The hard sole of a suction pad presses a silicone lip to the pad's back, and the carton is sucked against its underside; 800 are needed a year. Its top (datum) lies on a flat silicone floor of 81 x 303 mm, from whose edge a skirt flares out and down to -11 mm and must touch the carton first. Air leaves through two openings of 18 x 60 mm, long side lengthwise, 93 mm each side of the middle. Ten steel posts of 7 mm come down to -1.8 mm at 16 mm each side of the centre line, in rows at 0, ±62 and ±124 mm, each with a screw head 9.5 mm wide and 2.75 mm high below it. Vacuum reaches 550 mbar, board marks at 0.15 MPa, and temperature runs from 0 to 35 °C with alkaline washing.

The sole must be smooth to board, stiff between screws and proof against foam. Acetal sheet, 5 mm thick, is routed to 78 x 300 mm, which leaves 1.5 mm to the skirt's root. The skirt then stands 6 mm proud.

Air must reach the openings with a carton flat on the sole. Three long and ten cross channels, 6 mm wide and 2.5 mm deep, divide the underside. With the openings and screw recesses gone, about 12,000 mm² of land remains: 0.055 x 23,400/12,000 = 0.11 MPa from the sole's own area. Vacuum under the skirt adds to it, so the lightest board needs a trial.

The screw recesses are 11 mm wide and 3.2 mm deep. They leave a 1.8 mm web level with the posts' ends and hold the heads 0.45 mm back from the sole's face.

The post holes are 7.8 mm. Over 35 °C the acetal moves 124 x 35 x 0.000093 = 0.4 mm against the steel at the end rows, just what the holes allow. The pattern is symmetrical, so it fits either way round.

The part in CadQuery (millimetres):

```python
"""Retainer. Clamps the lip's floor and is the sole that the carton bears on: 120 cm2 of lands between air channels, with the screw heads sunk. The underside is z = 0; the top, the brief's datum, is z = 5."""

import cadquery as cq

RETAINER_W, RETAINER_L, RETAINER_T, RETAINER_R = 78, 300, 5, 5  # the skirt stands 6 proud of it
CHANNEL_W, CHANNEL_DEPTH, CHANNEL_PITCH = 6, 2.5, 29
PAD_SCREW_X, PAD_SCREW_PITCH, PAD_SCREW_ROWS, RECESS_D, RECESS_DEPTH = 16, 62, 5, 11, 3.2  # rows so close that the retainer also presses the lip to the pad's back between them
STANDOFF_D = 7
STANDOFF_PLAY = 0.8
INLET_W, INLET_L, INLET_R = 18, 60, 4  # one in each half of the pad, so that lip and retainer fit either way round
PAD_HOLES = [(x, (row - (PAD_SCREW_ROWS - 1) / 2) * PAD_SCREW_PITCH) for x in (-PAD_SCREW_X, PAD_SCREW_X) for row in range(PAD_SCREW_ROWS)]
LONG_CHANNELS = [-CHANNEL_PITCH, 0, CHANNEL_PITCH]
CROSS_CHANNELS = [(row - PAD_SCREW_ROWS + 0.5) * PAD_SCREW_PITCH / 2 for row in range(2 * PAD_SCREW_ROWS)]
INLETS = [(0, side * (PAD_SCREW_ROWS - 2) * PAD_SCREW_PITCH / 2) for side in (-1, 1)]  # between the two outer rows of screws

inlets = (
    cq.Workplane("XY")
    .pushPoints(INLETS)
    .rect(INLET_W, INLET_L)
    .extrude(RETAINER_T)
    .edges("|Z")
    .fillet(INLET_R)
)

retainer = (
    cq.Workplane("XY")
    .rect(RETAINER_W, RETAINER_L)
    .extrude(RETAINER_T)
    .edges("|Z")
    .fillet(RETAINER_R)
    .cut(inlets)
    .pushPoints(PAD_HOLES)
    .circle((STANDOFF_D + STANDOFF_PLAY) / 2)
    .cutBlind(RETAINER_T)
    .pushPoints([(x, 0) for x in LONG_CHANNELS])
    .rect(CHANNEL_W, RETAINER_L + 2)
    .cutBlind(CHANNEL_DEPTH)
    .pushPoints([(0, y) for y in CROSS_CHANNELS])
    .rect(RETAINER_W + 2, CHANNEL_W)
    .cutBlind(CHANNEL_DEPTH)
    .pushPoints(PAD_HOLES)
    .circle(RECESS_D / 2)
    .cutBlind(RECESS_DEPTH)
)

result = retainer
```
